Inside each track wheel of a robot, two 6005 ball bearings sit on a fixed 25 mm axle. Something has to keep their inner rings apart.

- The facing sides of the inner rings are 90 mm apart; the part sets this distance.
- The inner rings are 32 mm in outside diameter. The part must not touch the outer rings, which turn.
- It is slipped over the axle by hand.
- An axle nut clamps bearings and part together with 20 kN.
- The wheel's bore round it is 40 mm wide and packed with grease.
- 480 are needed a year.

A plain tube in pure compression does this job. It is turned from S235 tube to 90 mm long, 31 mm outside and 25.3 mm inside, then blackened.

The 0.3 mm of play lets it slide over the axle. The outside stays 1 mm smaller than the inner rings, so it cannot reach the turning ones, and it leaves 4.5 mm of room for grease in the wheel's bore.

All edges are broken by 0.5 mm so that no burr lifts a bearing off its seat. That makes the end faces the weakest section: 30 mm outside and 26.3 inside, or 164 mm². The clamp force gives 20,000 / 164 = 122 MPa there, about half of the yield, so mild steel is enough. Both faces must be square to the bore, since they align the rings.

CAD program (CadQuery, mm):

```python
"""Bearing sleeve."""

import cadquery as cq

BEARING_ID = 25
BEARING_SEAT = 45


def bush(outer, inner, z0, z1, edge=0.5):
    """A plain bush with broken edges."""
    return (
        cq.Workplane("XY", origin=(0, 0, z0))
        .circle(outer / 2)
        .circle(inner / 2)
        .extrude(z1 - z0)
        .faces("|Z")
        .edges()
        .chamfer(edge)
    )


sleeve = bush(31, BEARING_ID + 0.3, -BEARING_SEAT, BEARING_SEAT)

result = sleeve
```
